Service door in the back of a mobile robot; 20 a year. Battery and lamp plugs are reached through it.

Measure across from the hinge line, which is on the right seen from outside, and up from the opening's lower edge. The opening runs from −0.75 to 316.5 mm and is 349 mm high, with 7.5 mm corner radii, in a 1.5 mm steel sheet. The door should lie flush in it. Inside, the end of a frame tube stops the shut door, level with the sheet's inner face, at 298 to 318 across and 172.5 to 192.5 up.

Two bought hinges lie outside. Their 4 mm rivets are at 12.4 across, 34.5, 90.5, 259.5 and 315.5 up, and at 16.4 across, 62.5 and 287.5 up. A cam lock sits at (291, 147.5): 19 mm barrel, with level flats 16 mm apart. Inside are two M4 studs: earth at (20, 167.5), and a strap that checks the swing at (170, 172.5).

Warm air from the electronics must leave here, but no 12 mm finger may enter.

To lie flush the door is the same thickness as its surround: flat 1.5 mm DC01, cut by laser and powder coated. Hinges, lock and a strap hold it, so it needs no folded edge.

The outline leaves a 1.5 mm gap all round: 314.25 x 346 mm with 6 mm corners, concentric with the opening's. That gap allows for paint and for play in the hinges.

For the air there are two slots of 160 x 8 mm at a pitch of 12 mm, centred 113 mm across and 200.5 mm up. At 8 mm they stop the finger.

The lock's hole copies the barrel, 19.3 mm with flats 16.3 mm apart, so the barrel can't turn with the key. The six rivet holes are 4.2 mm. Both studs are pressed into 4 mm holes, which leaves the outer face almost smooth for wiping.

The model, in CadQuery:

```python
"""Door, seen from inside, its outer face on z = 0.

x = 0 is 145 mm from the hinge line; y = 0 is the door's lower edge, 1.5 mm above the opening's.
The constants give heights from the ground, where that edge is at 154.
"""

import cadquery as cq

SIDES = (-1, 1)
RIVET_HOLE = 4.2
STUD_HOLE = 4
SHEET_T = 1.5
HINGE_X, HINGE_ZS = -145, (215, 440)
HINGE_HOLES = ((12.4, -28), (16.4, 0), (12.4, 28))
DOOR_GAP = 1.5
DOOR_X0, DOOR_X1, DOOR_Z0, DOOR_Z1 = HINGE_X + DOOR_GAP / 2, 170, 154, 500
GRILLE_W, GRILLE_SLOT, GRILLE_PITCH = 160, 8, 12  # two air slots; they stop a finger
DOOR_GRILLE = (-32, 353)
LOCK_X = 146
LOCK_Z = 300
LOCK_D = 19
LOCK_FLAT = 16
CHECK_X = 25
CHECK_Z = 325
PANEL_PLAY = 0.3
DOOR_EARTH = (-125, 320)


def pair(centre, dx, dy):
    return [(centre[0] + s * dx / 2, centre[1] + s * dy / 2) for s in SIDES]


LEAF_RIVETS = [(HINGE_X + dx, z + dz) for z in HINGE_ZS for dx, dz in HINGE_HOLES]


def double_d(d, flats):
    flat_bar = cq.Workplane("XY").rect(d, flats).extrude(SHEET_T)
    return cq.Workplane("XY").circle(d / 2).extrude(SHEET_T).intersect(flat_bar)


door = (
    cq.Workplane("XY", origin=(0, -DOOR_Z0, 0))
    .moveTo((DOOR_X0 + DOOR_X1) / 2, (DOOR_Z0 + DOOR_Z1) / 2)
    .rect(DOOR_X1 - DOOR_X0, DOOR_Z1 - DOOR_Z0)
    .extrude(SHEET_T)
    .edges("|Z")
    .fillet(6)
    .pushPoints(LEAF_RIVETS)
    .circle(RIVET_HOLE / 2)
    .cutBlind(SHEET_T)
    .pushPoints([DOOR_EARTH, (CHECK_X, CHECK_Z)])
    .circle(STUD_HOLE / 2)
    .cutBlind(SHEET_T)
    .pushPoints(pair(DOOR_GRILLE, 0, GRILLE_PITCH))  # air outlet
    .slot2D(GRILLE_W, GRILLE_SLOT)
    .cutBlind(SHEET_T)
    .cut(double_d(LOCK_D + PANEL_PLAY, LOCK_FLAT + PANEL_PLAY).translate((LOCK_X, LOCK_Z - DOOR_Z0, 0)))
)

result = door
```
